- Joins the two side frames of a gantry router behind the table, so that they keep their distance when the head brakes sideways.
- Datum: midway between the rear columns, on their rear faces, 994 mm above the floor; x across, z up.
- Columns: flat faces 304.8 mm wide, centred at x = ±1420. Each has four M8 threads behind its wall at x = ±1420 ± 60, z = ±35.
- Above: sheet-metal end caps, whose lower edge is at z = 66.
- Load: 2.6 kN along x, push or pull, when the head hits its stop.
- Fitted after the frames are levelled, and removable.
- One a machine, 60 a year.

A push of 2.6 kN over 2840 mm is a buckling question. A flat strip of 127 x 4.76 mm gives way at π²EI/L² = 0.3 kN. Flanges cure that: as a channel 50.8 mm deep, with I = 242,000 mm⁴ about its weak axis, it stands 62 kN.

So the tie is S235 channel, 127 x 50.8 x 4.76 mm, sawn to 3020 mm and drilled. The web lies flat on the columns and the flanges point away from them, which leaves the screw heads open to a key. At 127 mm high it ends 2.5 mm under the end caps and still takes both rows of threads, with 28.5 mm from each row to the edge.

Eight 9 mm holes give the M8 screws 0.5 mm of play all round. The levelled frames therefore keep the gauge they were set to, and the tie only locks it. The ends stop 30 mm past the outer screws.

The part in CadQuery (millimetres):

```python
"""Rear tie, lying on its web. Origin on the brief's datum, but y points down in the machine, and z to the rear, away from the columns."""

import cadquery as cq

BOTH = (1, -1)  # the right hand and the left hand


def row(pitch, count):
    return [(i - (count - 1) / 2) * pitch for i in range(count)]


def square(dx, dy, x=0, y=0):
    return [(x + a, y + b) for a in row(dx, 2) for b in row(dy, 2)]


WALL = 4.76
CLEAR = {3: 3.4, 4: 4.5, 5: 5.5, 6: 6.6, 8: 9, 10: 11, 12: 13.5, 16: 17.5}
SIDE_X = 1420
REAR_TIE_H = 127
REAR_TIE_D = 50.8
REAR_TIE_L = 3020
REAR_TIE_SCREWS = square(120, 70)

REAR_TIE_HOLES = [(s * SIDE_X + x, z) for s in BOTH for x, z in REAR_TIE_SCREWS]

tie = (
    cq.Workplane("XY")
    .box(REAR_TIE_L, REAR_TIE_H, REAR_TIE_D, centered=(True, True, False))
    .cut(
        cq.Workplane("XY", origin=(0, 0, WALL))
        .box(REAR_TIE_L, REAR_TIE_H - 2 * WALL, REAR_TIE_D, centered=(True, True, False))
    )
    .copyWorkplane(cq.Workplane("XY", origin=(0, 0, WALL)))
    .pushPoints(REAR_TIE_HOLES)
    .hole(CLEAR[8], WALL)
)

result = tie
```
